- Shields the bend of a Ø46 conduit on top of a robot wrist against knocks from above.
- Datum: the top of a Ø30 post, with x and y from its axis. One M10 screw goes down through the post.
- The conduit's axis runs 34 to 39 mm below the post's top, from about (−128, −140) to (−78, −27) mm.
- A conduit clamp rises 3 mm above the post's top. It fills x from −129 to −41 and y from −42 to −12.
- The clamp must stay accessible from above.
- Load: 200 N down on any edge.
- Indoors, 150 a year.

The clamp stands higher than the post, so a plain rectangle over everything would foul it. A flat plate with a notch solves this without a bend or a taller post.

The plate is laser-cut from 8 mm aluminium. From the post it runs past the clamp and spreads over the conduit's bend, out to about x = −144 and y = −172 mm. The notch leaves 6 mm in front of the clamp and 19 mm beside it, and keeps its screws open from above. The underside passes 11 mm over the conduit. The far end is set by the conduit's outer side, which reaches y = −163 mm at x = −128 mm. A plate 25 mm shorter would leave about 20 mm of it open to a knock from above. Here the rounded corner still reaches y = −168 mm at that x, 5 mm past the conduit.

Beside the notch the plate narrows to about 48 mm. With 200 N on the far corner this neck bends and twists, with a combined stress of about 75 MPa. That is well within 6061-T6.

All corners are rounded, by 10 to 50 mm. One 11 mm hole takes the screw. Only friction keeps the plate from turning, so a hard sideways knock can swing it round the post.

The model, in CadQuery:

```python
"""Hose guard."""

import cadquery as cq

CLEAR = {3: 3.4, 4: 4.5, 5: 5.5, 6: 6.6, 8: 9, 10: 11, 12: 13.5, 16: 17.5, 20: 22, 24: 26}

GUARD = 8

# (x, y, radius) corners
outline = [(30, 25, 20), (-22, 25, 15), (-22, -48, 10), (-128, -48, 15), (-150, -175, 30), (20, -160, 50)]

flat = cq.Workplane("XY").polyline([(x, y) for x, y, _ in outline]).close().extrude(GUARD)
for x, y, r in outline:
    flat = flat.edges(cq.selectors.NearestToPointSelector((x, y, GUARD / 2))).fillet(r)

result = flat.faces(">Z").workplane(origin=(0, 0, 0)).hole(CLEAR[10])
```
